- Function: last pinion in the drive that turns a medical gantry, starting, stopping and holding it in both directions.
- Mating gear: module 4, 100 teeth, 20° pressure angle, 40 mm wide, centres 240 mm apart.
- Shaft: 35 mm, with a 10 mm wide key to DIN 6885.
- Positions along the shaft, from the stand plate's rear face: gear from 18 to 58 mm; key from 19 to 81 mm; an outboard bearing's bridge begins at 83 mm.
- Torque: 360 N m rated, 540 N m peak, at 5 rev/min.
- It must be held endwise on the shaft and come off for service.
- Greased, inside a closed stand.
- 40 a year.

Centres of 240 mm with a 100-tooth gear of module 4 leave 20 teeth and an 80 mm pitch circle. The peak tooth load is 540 / 0.04 = 13.5 kN. By Lewis that's 13,500 / (40 × 4 × 0.32) = 264 MPa, so I use C45, turned and hobbed, with induction-hardened teeth.

The face is 44 mm wide, 2 mm more than the gear at each side, so small errors along the shaft don't shorten the contact.

The key decides the length. At peak it carries 540 / 0.0175 = 31 kN. An 18 mm hub of 62 mm diameter brings the pinion to 62 mm and the key's bearing pressure to about 170 MPa; the toothed part alone would see about 245 MPa. The hub also takes an M8 set screw, which presses on the key. The keyway is broached right through and the bore is ground.

The part in CadQuery (millimetres):

```python
"""Drive pinion. z = 0 is the toothed end, 16 mm behind the stand plate's rear face; z points away from the plate."""

import math
import cadquery as cq

KEY = {35: (10, 3.3)}  # DIN 6885: width, depth in the hub
MODULE, TEETH, WIDTH = 4, 20, 44
SHAFT = 35
BACKLASH = 0.05  # of the module, off each wheel's tooth


def teeth(module, count, width):
    """A spur wheel with 20 degree involute teeth, one of them on +X."""
    pitch_r, pressure = module * count / 2, math.radians(20)
    base, root, tip = pitch_r * math.cos(pressure), pitch_r - 1.25 * module, pitch_r + module
    step, blend = 2 * math.pi / count, 0.38 * module
    foot = min(base - root, 1.4 * blend)
    middle = (base + tip) / 2

    def involute(angle):
        return math.tan(angle) - angle

    def half(r):
        return (math.pi / 2 - BACKLASH) / count + involute(pressure) - involute(math.acos(min(base / r, 1)))

    def spot(k, r, side, wider=0):
        angle = k * step + side * (half(r) + wider / r)
        return (r * math.cos(angle), r * math.sin(angle))

    profile = cq.Workplane("XY").moveTo(*spot(0, root, -1, blend))
    for k in range(count):
        if k:
            profile = profile.lineTo(*spot(k, root, -1, blend))
        profile = (
            profile.threePointArc(spot(k, root + foot / 3.5, -1, blend / 3), spot(k, root + foot, -1))
            .lineTo(*spot(k, base, -1))
            .threePointArc(spot(k, middle, -1), spot(k, tip, -1))
            .lineTo(*spot(k, tip, 1))
            .threePointArc(spot(k, middle, 1), spot(k, base, 1))
            .lineTo(*spot(k, root + foot, 1))
            .threePointArc(spot(k, root + foot / 3.5, 1, blend / 3), spot(k, root, 1, blend))
        )
    return profile.close().extrude(width)


def keyway(bore, length):
    width, depth = KEY[bore]
    return cq.Workplane("XY").box(bore / 2 + depth, width, length, centered=(False, True, False))


def pinion(module, count, width, bore, hub, hub_length, screw):
    """Teeth from z = 0 up, then the hub with its set screw on +X."""
    top = width + hub_length
    boss = cq.Workplane("XY", origin=(0, 0, width)).circle(hub / 2).extrude(hub_length)
    r = bore / 2
    shaft = (
        cq.Workplane("XZ")
        .polyline([(0, 0), (r + 0.5, 0), (r, 0.5), (r, top - 0.5), (r + 0.5, top), (0, top)])
        .close()
        .revolve(360, (0, 0), (0, 1))
    )
    set_screw = cq.Workplane("YZ", origin=(0, 0, width + hub_length / 2)).circle(screw / 2).extrude(hub)
    return teeth(module, count, width).union(boss).cut(shaft).cut(set_screw)


wheel = pinion(MODULE, TEETH, WIDTH, SHAFT, 62, 18, 8).cut(keyway(SHAFT, 62))

result = wheel
```
